- One of two uprights that carry an electrical cabinet beside a machine.
- Cabinet: 800 mm wide, 700 mm high, 200 mm deep, about 35 kg with its contents. It hangs on one side of the posts, with its top 1,790 mm above the floor.
- Cabinet holes for M8 screws lie 1,150 and 1,730 mm above the floor, on the post's centre line. The screws go in from inside the cabinet.
- Below: a foot plate 12 mm thick, anchored to the floor.
- A cross rail, 60 mm square, joins the tops of both posts.
- People lean on the cabinet: allow 300 N at the upper screws, shared by both posts.
- 60 a year.

Leaning sets the size, not weight. Each post takes 150 N at 1,718 mm above its foot, or 258 N m. A 60 x 60 x 4 square tube carries that at about 18 MPa and gives less than 3 mm at the top, so the cabinet feels firm. It also matches the cross rail, which can be welded on flush.

The post is sawn to 1,778 mm, which brings its top level with the cabinet's above the 12 mm foot.

Nobody can hold a nut inside a closed tube, and 4 mm of wall gives M8 only three turns of thread. I therefore drill two 11 mm holes for M8 rivet nuts in the wall that faces the cabinet, 1,138 and 1,718 mm from the lower end. Mild steel suits the welds at both ends, and the cut rims have a 0.3 mm chamfer.

CAD program (OpenSCAD, mm):

```openscad
// Cabinet post. Its lower end lies on z = 0, the top of the foot plate, 12 mm above the floor; the cabinet hangs on its -x side.

$fn = 96;
eps = 0.01;

STAY_TUBE_W = 60;
STAY_TUBE_WALL = 4;
STAY_TUBE_R = 8;
HEAVY = 12;
EDGE_BREAK = 0.3;  // on the cut edges of pieces that are too large for the tumbler
CABINET_AT = [-1850, -230, 1090];
CABINET = [200, 800, 700];
CABINET_BOLTS_Z = [1150, 1730];
RIVET_NUT_D = 11;

FOOT_Z = HEAVY;
length = CABINET_AT[2] + CABINET[2] - FOOT_Z;

// The outline of the tube, moved inward by inset.
module profile(inset = 0) {
    at = STAY_TUBE_W / 2 - STAY_TUBE_R;
    hull()
        for (x = [-at, at], y = [-at, at])
            translate([x, y]) circle(r = STAY_TUBE_R - inset);
}

// The outside of the tube, chamfered at both ends.
module bar() {
    hull() {
        linear_extrude(length) profile(EDGE_BREAK);
        translate([0, 0, EDGE_BREAK])
            linear_extrude(length - 2 * EDGE_BREAK) profile();
    }
}

// The chamfer around the mouth of the bore at z = 0.
module mouth() {
    hull() {
        translate([0, 0, -eps])
            linear_extrude(eps) profile(STAY_TUBE_WALL - EDGE_BREAK);
        linear_extrude(EDGE_BREAK) profile(STAY_TUBE_WALL);
    }
}

module bore() {
    translate([0, 0, -eps])
        linear_extrude(length + 2 * eps) profile(STAY_TUBE_WALL);
    mouth();
    translate([0, 0, length]) mirror([0, 0, 1]) mouth();
}

difference() {
    bar();
    bore();
    // rivet nuts for the cabinet bolts
    for (z = CABINET_BOLTS_Z)
        translate([-STAY_TUBE_W / 2 - eps, 0, z - FOOT_Z])
            rotate([0, 90, 0])
                cylinder(d = RIVET_NUT_D, h = STAY_TUBE_WALL + 2 * eps);
}
```
